- A walking toy has two of these cross axles. One carries both legs, the other the two links that keep the feet level. One design must serve for both.
- Datum: the toy's middle, x along the axle.
- Clockwork plates: 0.6 mm thick, inner faces at x = ±6, with 3.5 mm holes. The axle is fixed in them and helps to hold them apart.
- Legs: each spans 14 to 22 mm from the middle and swings 7.2° each way on 2.5 mm holes in both its walls. A leg is pushed on from outside after the clockwork is complete, and must stay on.
- Links: each is 7.1 mm wide, turns on 2.5 mm holes and stands between the walls of a leg, which keep it in place. Slots in those walls, 3 mm wide, let the links' axle through.
- Torso walls: inner faces at x = ±22.75.
- Load: 9 N across each leg's seat in mid-stroke, when the key is forced while the feet are held. A foot, 60 mm below, may also be pulled sideways by hand with up to 10 N.
- Oiled once. 4,000 a year.

Both ends have to be riveted twice, first over the plates and later over the legs, so the wire must bear peening. I choose drawn heading steel 23MnB4, turned alike at both ends.

From the middle outward, the body is 4 mm thick up to the plates' inner faces. Seats of 3.44 mm pass through the plates and are riveted over them. A 3 mm neck runs on to 13.9 mm and ends in a shoulder for the leg. Then comes the journal, 2.4 mm thick and 8.2 mm long, so an 8 mm leg has 0.2 mm of side play. The end is a 1.8 mm tenon, peened to a head of 3.2 mm. It ends at 22.5 mm, 0.25 mm short of the torso wall.

With 9 N at the leg's middle, the neck bears 9 × 11.4/2.65 = 39 MPa. The sideways pull is worse: 10 N puts 10 × 60/1.36 = 440 MPa in the journal, about its yield. Only its skin starts to give there; bending it right over takes 440 × (2.4³/6)/60 = 17 N. So it holds, but with little to spare: a pull well above 10 N leaves the leg splayed.

CAD program (FreeCAD, mm):

```python
"""Hip axle."""

import FreeCAD as App
import Part
from FreeCAD import Vector

SIDES = (1, -1)  # left, right
PLAY, CLOSE_PLAY = 0.1, 0.06
LEAD_IN = 0.3
LEG_X, LEG_W = 18, 8
HIP_BORE = 2.5
AXLE_BODY_D, AXLE_SEAT_BORE, AXLE_SHOULDER_D, AXLE_TENON_D, AXLE_HEAD_D, PEEN_H = 4, 3.5, 3, 1.8, 3.2, 0.4
FRAME_X = 6
PLATE_T = 0.6
STAKE_H = 0.3


def stepped(start, *steps, bore=0):
    """The outline (x, radius) of a shaft of steps (diameter, x at its end, and a cone's diameter there), with lead-ins at both ends and onto a press seat."""
    points = []
    for diameter, end, *cone in steps:
        ramp = LEAD_IN if points and 0 < diameter / 2 - points[-1][1] < PLAY else 0
        points += [(start + ramp, diameter / 2), (end, (cone or [diameter])[0] / 2)]
        start = end
    for way in SIDES:
        (x, r), (next_x, next_r) = points[:2]
        if r == next_r:
            lead = min(LEAD_IN, (r - bore / 2) / 3, abs(next_x - x) / 3)
            points[:1] = [(x, r - lead), (x + way * lead, r)]
        points.reverse()
    return [p for p, before in zip(points, [None, *points]) if p != before]


def double_ended(*steps):
    """The outline of a shaft that has the same steps each way from its middle."""
    half = stepped(0, *steps)[2:]
    return [(-x, r) for x, r in half[::-1]] + half


def turned(outline, bore=0):
    points = [(outline[-1][0], bore / 2), *outline[::-1], (outline[0][0], bore / 2)]
    half = Part.Face(Part.makePolygon([Vector(x, r, 0) for x, r in points + points[:1]]))
    return half.revolve(Vector(0, 0, 0), Vector(1, 0, 0), 360)


def upset(head_d, head_h, diameter, bore=0):
    """The length of plain end that is riveted down into this head."""
    return head_h * (head_d**2 - bore**2) / (diameter**2 - bore**2)


def hip_axle_outline(shut):
    """A pillar of the motor that runs on to carry the legs or links. Its seats are riveted over the plates, its tenons down onto the journals' ends."""
    seat, outside, leg_from, leg_to = AXLE_SEAT_BORE - CLOSE_PLAY, FRAME_X + PLATE_T, LEG_X - LEG_W / 2 - PLAY, LEG_X + LEG_W / 2 + PLAY
    if shut:
        seats, end = [(seat, outside), (AXLE_BODY_D, outside + STAKE_H)], (AXLE_HEAD_D, leg_to + PEEN_H)
    else:
        seats, end = [(seat, outside + upset(AXLE_BODY_D, STAKE_H, seat, AXLE_SHOULDER_D))], (AXLE_TENON_D, leg_to + upset(AXLE_HEAD_D, PEEN_H, AXLE_TENON_D))
    return double_ended((AXLE_BODY_D, FRAME_X), *seats, (AXLE_SHOULDER_D, leg_from), (HIP_BORE - PLAY, leg_to), end)


shut = True

result = turned(hip_axle_outline(shut))
Part.show(result)
```
